The last gear of a 45 kg·cm servo is also its output shaft: 4.41 N·m at stall, with 180 N of side pull at the arm. Heights start at the underside of the lower bearing, whose 13 mm outer ring turns with this part from 0 to 4 mm. A bearing of 6 mm bore holds it from 9.1 to 12.6, and a 6 × 1 mm O-ring seals it at 13.25. A 12-tooth pinion (module 0.4, 20°, shift +0.5) drives it at 11 mm centres, with teeth from 1.55 to 6.5 and 0.06 mm of backlash shared equally. The case leaves 18.1 mm across round the teeth, and 16.2 mm below 1.35; above 6.5 a wheel comes within 3.48 mm of the axis. From below, a sensor's slit, springy 2.4 mm shaft, flatted 0.6 mm from its axis, reaches 7.2 and must follow without play. Arms fit from 15.5 to 19 on the standard 25-tooth spline (5.9 mm tips, 5.3 mm root) with an M3 screw. It must lift out by hand; 15,000 a year.

A blind flatted socket can't be broached through, and 25 fine serrations are slow to cut. A metal injection moulded blank in stainless 420 brings both. Turning, hobbing, hardening and grinding then give the faces that need accuracy.

The centres call for 43 teeth with a shift of −0.5, 17.6 mm over the tips. They are 4.6 mm wide, since they carry 4.41 N·m / 8.6 mm = 513 N. The lower bearing sits inside the wheel, in a skirt 15 mm across with a 1 mm wall, which saves height. Its 13.005 mm seat and the 5.995 mm upper journal are slip fits, so the gear lifts out by hand. A 6.7 mm collar below the upper bearing clears the wheel beside it.

The socket has a funnel and is set off by 0.08 mm, so the sensor's slit shaft springs against it without play. At the spline's root, round the M3 thread, stall gives about 170 MPa of shear.

The model, in build123d:

```python
"""Output gear."""

import math
from build123d import *

STAGES = [(0.3, 8, 52, 9, 0.6, 0.25, 0.08), (0.3, 13, 48, 9.15, 0.6, 0.25, 0.08), (0.4, 9, 36, 9.15, 0.6, 0.2, 0.08), (0.4, 12, 43, 11, 0.5, 0.05, 0.06)]
PRESSURE_ANGLE = 20
LEAD_IN = 0.2
M16, M2, M3 = 1.6, 2, 3
CORE = {M16: 1.25, M2: 1.6, M3: 2.5}
ROOF = 36.5
BUSH_FLANGE = (5, 0.2)
SECOND_BUSH = (2, 1.7)
UPPER_BEARING, LOWER_BEARING = (6, 13, 3.5, 0.8), (5, 13, 4, 1.3)  # bore, outside, width, a ring's face
JOURNAL_D, GEAR_SEAT = UPPER_BEARING[0] - 0.005, LOWER_BEARING[1] + 0.005  # g5 and H6 on the output gear, which lifts out by hand
RELIEF, END_FLOAT = 0.15, 0.1
PAD_TOP = 26
WINDOW_TOP = 30.1
BRIDGE_TOP = WINDOW_TOP + SECOND_BUSH[1]
END_PLAY, THRUST, FACE_GAP = 0.05, 0.1, 0.25
WHEEL_W = {1: 1, 2: 1.3, 3: 2.25}
PINION_W = {1: 1.75, 2: 2.6, 3: 4.95}
DRUM_H = 6.25
DRUM_ROOF = 1.5
STUB_L = {1: WHEEL_W[1] + THRUST, 2: DRUM_ROOF + THRUST, 3: WHEEL_W[3] + THRUST}
PINION_Z = {1: PAD_TOP + END_PLAY, 2: BRIDGE_TOP + BUSH_FLANGE[1] + END_PLAY}
PINION_Z[3] = PINION_Z[1] + STUB_L[1] + PINION_W[1] + END_PLAY
WHEEL_Z = {1: PINION_Z[1] + THRUST, 2: PINION_Z[2] + STUB_L[2] - DRUM_H, 3: PINION_Z[3] + PINION_W[3]}
OUTPUT_Z, TEETH_Z, OUTPUT_W = WHEEL_Z[1] + WHEEL_W[1] + FACE_GAP, PINION_Z[3] + THRUST, PINION_W[3] - THRUST - FACE_GAP
SKIRT_D, COLLAR_D, COLLAR_R, COLLAR_TOP = 15, 6.7, 0.2, ROOF - END_FLOAT
SPLINE_TEETH, SPLINE_D, SPLINE_ROOT_D, SPLINE_LAND, SPLINE_Z, SPLINE_TOP = 25, 5.9, 5.3, 0.1, 41.7, 46.4
SPLINE_THREAD, SPLINE_DRILLED, SPLINE_SINK, SPLINE_END_D = 6, 7, 3.6, 5.2
KEY_DEPTH, KEY_PLAY, KEY_SPRING, KEY_LEAD_IN = 3.4, 0.05, 0.03, 0.4
POT_SHAFT_D = 2.4
POT_FLAT = 0.6
UP = (Align.CENTER, Align.CENTER, Align.MIN)
DOWN = (Align.CENTER, Align.CENTER, Align.MAX)


def level(z):
    return Plane.XY.offset(z)


def polar(r, angle):
    return r * math.cos(angle), r * math.sin(angle)


def at_height(shape, z):
    return shape.edges().filter_by_position(Axis.Z, z - 0.001, z + 0.001)


def rim_of(shape, z, d, x=0):
    """The round edges of diameter d about (x, 0) at height z."""
    return [e for e in at_height(shape, z).filter_by(GeomType.CIRCLE) if abs(e.radius - d / 2) < 0.001 and abs(e.arc_center.X - x) < 0.001]


def involute(angle):
    return math.tan(angle) - angle


def tip_radius(module, count, shift, topped, thinned):
    return module * (count / 2 + 1 + shift - topped)


def root_radius(module, count, shift, topped, thinned):
    return module * (count / 2 - 1.25 + shift)


def wheel_of(n):
    """Module, teeth, shift, tip shortening and tooth thinning of gear n's wheel; 4 is the output's."""
    module, small, count, centres, shift, _, backlash = STAGES[n - 1]
    alpha, mean = math.radians(PRESSURE_ANGLE), (small + count) / 2
    working = math.acos(module * mean * math.cos(alpha) / centres)
    return module, count, round(mean * (involute(working) - involute(alpha)) / math.tan(alpha) - shift, 3), 0, backlash / 2


def flank(gear, tip=None, grow=0):
    """(radius, half the tooth's angle) from root to tip of an involute tooth, its root and flanks grown by so much."""
    module, count, shift, _, thinned = gear
    alpha, pitch = math.radians(PRESSURE_ANGLE), module * count / 2
    base, root, tip = pitch * math.cos(alpha), root_radius(*gear) + grow, tip or tip_radius(*gear)
    half = (module * (math.pi / 2 + 2 * shift * math.tan(alpha)) - thinned + 2 * grow) / (2 * pitch) + involute(alpha)
    start = max(base, root)
    radii = ([root] if root < base - 0.02 else []) + [start, (start + tip) / 2, tip]
    return [(r, half - involute(math.acos(min(base / r, 1)))) for r in radii]


def toothed(gear, tip=None, grow=0):
    """A gear's outline, with a tooth on +x."""
    side, count = flank(gear, tip, grow), gear[1]
    rise, fall = ([polar(r, way * a) for r, a in side] for way in (-1, 1))
    with BuildLine() as tooth:
        for points in (rise, fall):
            ThreePointArc(*points[-3:])
            if len(points) > 3:
                Line(*points[:2])
        ThreePointArc(rise[-1], (side[-1][0], 0), fall[-1])
        Line(fall[0], polar(side[0][0], 2 * math.pi / count - side[0][1]))
    with BuildSketch() as outline:
        add(Face(Wire([edge.rotate(Axis.Z, k * 360 / count) for k in range(count) for edge in tooth.edges()])))
    return outline.sketch


def all_round(side, count):
    """The corners of so many teeth, from one flank's (radius, half angle)."""
    return [polar(r, 2 * math.pi * k / count + way * a) for k in range(count) for way in (-1, 1) for r, a in side[::-way]]


def serration(grow=0):
    """The corners of the spline, so much further out."""
    root, tip = SPLINE_ROOT_D / 2 + grow, SPLINE_D / 2 + grow
    return all_round([(root, math.pi / SPLINE_TEETH - SPLINE_LAND / SPLINE_ROOT_D), (tip, SPLINE_LAND / SPLINE_D)], SPLINE_TEETH)


def spline_outline(grow=0):
    with BuildSketch() as outline:
        Polygon(*serration(grow), align=None)
    return outline.sketch


def key_outline(play=0, flat=POT_FLAT):
    """The potentiometer's flatted shaft, with so much play round it."""
    with BuildSketch() as outline:
        Circle(POT_SHAFT_D / 2 + play)
        with Locations((flat, 0)):
            Rectangle(POT_SHAFT_D, 2 * POT_SHAFT_D, align=(Align.MIN, Align.CENTER), mode=Mode.SUBTRACT)
    return outline.sketch


def key_socket():
    """The room for that shaft, from its funnel at z = 0 upward: loose at the sides, and set off so that it bends both legs alike."""
    off = KEY_PLAY + KEY_SPRING
    flat = POT_FLAT - KEY_SPRING - off
    with BuildPart() as socket:
        loft([key_outline(KEY_PLAY + KEY_LEAD_IN, flat + KEY_LEAD_IN), level(KEY_LEAD_IN) * key_outline(KEY_PLAY, flat)], ruled=True)
        extrude(key_outline(KEY_PLAY, flat), KEY_DEPTH, dir=(0, 0, 1))
    return Pos(off, 0, 0) * socket.part


def drilled(d, thread, depth):
    """A blind tapped hole that runs from z = 0 toward -z and ends flat."""
    with BuildPart() as hole:
        Cylinder(d / 2, thread, align=DOWN)
        Cylinder(CORE[d] / 2, depth, align=DOWN)
    return hole.part


OUTPUT_H = SPLINE_TOP - OUTPUT_Z
KEY_Z = LOWER_BEARING[2] + RELIEF

wheel_z = TEETH_Z - OUTPUT_Z
with BuildPart() as gear:
    extrude(level(SPLINE_Z - OUTPUT_Z) * spline_outline(), SPLINE_TOP - SPLINE_Z, dir=(0, 0, 1))
    with Locations((0, 0, OUTPUT_H)):
        Cone(SPLINE_END_D / 2 + OUTPUT_H, SPLINE_END_D / 2, OUTPUT_H, align=DOWN, mode=Mode.INTERSECT)
    extrude(level(wheel_z) * toothed(wheel_of(4)), OUTPUT_W, dir=(0, 0, 1))
    Cylinder(SKIRT_D / 2, wheel_z, align=UP)
    Cylinder(COLLAR_D / 2, COLLAR_TOP - OUTPUT_Z, align=UP)
    fillet(rim_of(gear, wheel_z + OUTPUT_W, COLLAR_D), COLLAR_R)
    Cylinder(JOURNAL_D / 2, SPLINE_Z - OUTPUT_Z, align=UP)
    # From below: the lower bearing's seat and the potentiometer's socket
    Cylinder(GEAR_SEAT / 2, LOWER_BEARING[2], align=UP, mode=Mode.SUBTRACT)
    Cylinder(LOWER_BEARING[1] / 2 - LOWER_BEARING[3], KEY_Z, align=UP, mode=Mode.SUBTRACT)
    chamfer(rim_of(gear, 0, GEAR_SEAT), LEAD_IN)
    add(level(KEY_Z) * key_socket(), mode=Mode.SUBTRACT)
    hole = drilled(M3, SPLINE_THREAD, SPLINE_DRILLED)
    with Locations((0, 0, OUTPUT_H)):
        add(hole, mode=Mode.SUBTRACT)
        Cone(0, SPLINE_SINK / 2, SPLINE_SINK / 2, align=DOWN, mode=Mode.SUBTRACT)

result = gear.part
```
